A bridge rail hangs from a carriage plate through a saddle made of two halves, one on each side of the rail. Please design the half whose low bolt is on the right when seen from outside.

Datum: the rail's underside, at the middle of the saddle. The rail is 80 mm wide and 100 mm high with 8 mm corner radii, and has an open slot, 17 mm wide, along the middle of its underside. The carriage plate is 10 mm thick and stands square across the rail. Its notch is 92.6 mm wide and runs from 12 to 101 mm up; your part is joined to the notch's side. Three M12 bolts go through rail and saddle: 40 mm either side of the plate at 72 mm up, and 40 mm to the right at 38 mm up. In a bump a saddle carries up to 12 kN, shared by its halves. 80 a year.

The bolts alone could carry the rail, but then its thin side walls would take all the load at the holes. So I fold a lip under the rail, and the rail sits on it.

The part is laser-cut from 6 mm S235 and bent once, then welded to the carriage plate. 6 mm fills the notch, with 0.3 mm left beside the rail for paint and fitting. The inside bend radius is 8 mm, the same as the rail's corner, so the rail seats without riding on the bend.

The lip reaches 24 mm inward and stops well short of the slot. It is 210 mm long: 6 kN at a 19 mm lever over 210 × 6²/6 = 1,260 mm³ gives 90 MPa. That length also covers the bolts, 80 mm apart, with metal to spare. The upright is 96 mm high, just under the top of the rail. The three bolt holes are 12.5 mm, as in the rail.

The part in build123d (millimetres):

```python
"""Right cheek. Its origin is on its inner face, level with the rail's underside and 40.3 mm out from the rail's middle; y points up and z outward."""

from build123d import *

BOTH = (-1, 1)
STOP_V = 38
SADDLE_V = 72
CHEEK_L, CHEEK_T, CHEEK_H, CHEEK_LIP, CHEEK_R, CHEEK_BOLT = 210, 6, 96, 24, 8, 40


def folded(points, thickness, radius):
    """Section of a bent sheet whose middle runs through the points."""
    with BuildSketch() as section:
        with BuildLine():
            FilletPolyline(*points, radius=radius + thickness / 2)
        trace(line_width=thickness)
    return section.sketch


def cheek_holes(hand):
    return [(hand * CHEEK_BOLT, STOP_V)] + [(s * CHEEK_BOLT, SADDLE_V) for s in BOTH]


hand = 1

middle = CHEEK_T / 2
with BuildPart() as piece:
    extrude(Plane.ZY * folded([(middle, CHEEK_H), (middle, -middle), (-CHEEK_LIP, -middle)], CHEEK_T, CHEEK_R), CHEEK_L / 2, both=True)
    with Locations(*cheek_holes(hand)):
        Hole(12.5 / 2)

result = piece.part
```
